An upright adjusting slide carries a welding torch and swivels on a flat bar below it. This part closes the slide's lower end and is what it swivels on. Make 300 a year.

The datum is the middle of the slide's end face, with z pointing down to the bar. The slide's section is 24 mm in x by 58 in y, with M4 threads at (-7.3, ±24) and (7.3, ±15). Its lead screw ends in a 4.9 mm journal, 4 long, at (-4, 0), which needs a bearing. The bar's top is at z 11. The swivel's axis is at (2, 7), where an M8 screw comes up through the bar and reaches z 0.8. A plate slides past at x -13.5. The torch hangs beyond that plate, toward -x and +y, and its overhang tilts the joint with up to 10 N m.

Closing the slide and standing on the bar are both done by flat faces, so I combine them in one block of 6061-T6, milled from both sides.

The first 6 mm match the slide's section, 24 by 58 mm. On them stands a disc, 44 mm across and 5 thick, centred on the swivel's axis. It outreaches the slide's 24 mm only toward +x, away from the torch. On the torch's side it stands no farther out than the slide would, as little as 14 mm from the axis, so the 10 N m pulls at the screw with up to 10 / 0.014 = 714 N, which an M8 thread in aluminium bears easily. One side is cut off at x -12, so the passing plate clears it by 1.5 mm.

The M8 thread runs through all 11 mm, which gives the swivel's screw about 10 mm of hold in aluminium. The M4 heads are sunk 9 mm from the disc's side, so nothing scrapes on the bar. A blind hole, 5 mm across and 4.5 deep, is the lead screw's bearing; it turns slowly and by hand.

The model, in FreeCAD:

```python
"""Post foot."""

import math

import FreeCAD as App
import Part
from FreeCAD import Vector

SWIVEL_AT = (2, -7)
FOOT_D = 44
FOOT_T = 5
SLIDE_T = 24
SLIDE_W = 58
END_T = 6
END_SCREWS = [(-7.3, -24), (-7.3, 24), (7.3, -15), (7.3, 15)]
LEAD_X = -4
LEAD_TIP_D = 5
LEAD_TIP_L = 4
CLEARANCE = {3: 3.4, 4: 4.5, 5: 5.5, 6: 6.6, 8: 9, 10: 11}
COUNTERBORE = {4: 7.5, 5: 9, 6: 11, 8: 14}
DOWN = Vector(0, 0, -1)


def plain_hole(d, depth, point, way=DOWN):
    return Part.makeCylinder(d / 2, depth, point, way)


def sunk_hole(d, depth, sink, point):
    return [
        plain_hole(CLEARANCE[d], depth, point),
        plain_hole(COUNTERBORE[d], sink, point),
    ]


def end_plate(extra=0):
    """A slide's end plate on z = 0, with its four sunk screws."""
    plate = Part.makeBox(SLIDE_T, SLIDE_W, END_T, Vector(-SLIDE_T / 2, -SLIDE_W / 2, 0))
    holes = []
    for x, y in END_SCREWS:
        holes += sunk_hole(4, END_T + extra, 4 + extra, Vector(x, y, END_T + extra))
    return plate, holes


def tip_bearing():
    return plain_hole(LEAD_TIP_D, LEAD_TIP_L + 0.5, Vector(LEAD_X, 0, 0), Vector(0, 0, 1))


def make_post_foot():
    """The upright slide's lower end plate, drawn foot up, with the disc that swivels on the bar."""
    x, y = SWIVEL_AT[0], -SWIVEL_AT[1]
    r = FOOT_D / 2
    flat_x = -SLIDE_T / 2  # the cross plate passes here
    half = math.sqrt(r**2 - (flat_x - x) ** 2)
    start = Vector(flat_x, y - half, END_T)
    end = Vector(flat_x, y + half, END_T)
    arc = Part.Arc(start, Vector(x + r, y, END_T), end).toShape()
    flat = Part.LineSegment(end, start).toShape()
    disc = Part.Face(Part.Wire([arc, flat])).extrude(Vector(0, 0, FOOT_T))

    plate, holes = end_plate(FOOT_T)
    foot = disc.fuse(plate).removeSplitter()
    holes.append(tip_bearing())
    holes.append(plain_hole(8, END_T + FOOT_T, Vector(x, y, END_T + FOOT_T)))
    for hole in holes:
        foot = foot.cut(hole)
    return foot.removeSplitter()


result = make_post_foot()
Part.show(result)
```
